Four equal plates form the deck of a robot's floor stand, one in each quarter round the robot's vertical axis. Please design one; 1,800 are needed a year.

All distances are from that axis. Underneath, the plate is welded to a rail whose top covers the strip from 190 to 240 mm, and to an upright plate whose outer face is at 366 mm; both support it from 66 to 366 mm in the other direction. The plate has to fit any quarter by turning it.

On top lies the stand's sole plate, 400 mm square and 18 mm thick. One M16 × 35 screw goes through it into your plate, at 162 mm in both directions. Two 12 mm gussets are welded on top, centred 98 mm from the axis lines, from 201 to 310 mm out.

In a crash the screw pulls up with 6.3 kN. The outer edges stay within reach of hands and shins.

The supports run from 66 to 366 mm, and the plate must suit every quarter, so it becomes a 300 mm square with its one hole on the diagonal, 96 mm from both inner edges. Four identical pieces then do the whole deck.

It is laser cut from S235, which welds without preheating, and tapped M16 right through. The screw is 35 mm long and passes 18 mm of sole plate, so 17 mm are left for the thread. An 18 mm plate uses all of that and keeps the screw's end inside.

The screw pulls 28 mm inside the rail's edge: 6.3 kN × 28 mm = 176 Nm. If only 100 mm of width helps, the modulus is 100 × 18² / 6 = 5,400 mm³ and the stress 33 N/mm², low enough for welded plate.

Corners have a 2 mm radius, and the outline a 0.5 mm chamfer on both faces, for the sake of hands.

The part in CadQuery (millimetres):

```python
"""Deck plate."""

import cadquery as cq

DRESS = 0.5
DECK_T = 18
DECK_IN = 66
DECK_OUT = 366
SOLE_BOLT = 162

result = (
    cq.Workplane("XY", origin=(DECK_IN, DECK_IN, 0))
    .box(DECK_OUT - DECK_IN, DECK_OUT - DECK_IN, DECK_T, centered=False)
    .edges("|Z")
    .fillet(2)
    .faces("|Z")
    .edges()
    .chamfer(DRESS)
    .faces(">Z")
    .workplane(origin=(SOLE_BOLT, SOLE_BOLT, 0))
    .hole(16)
)
```
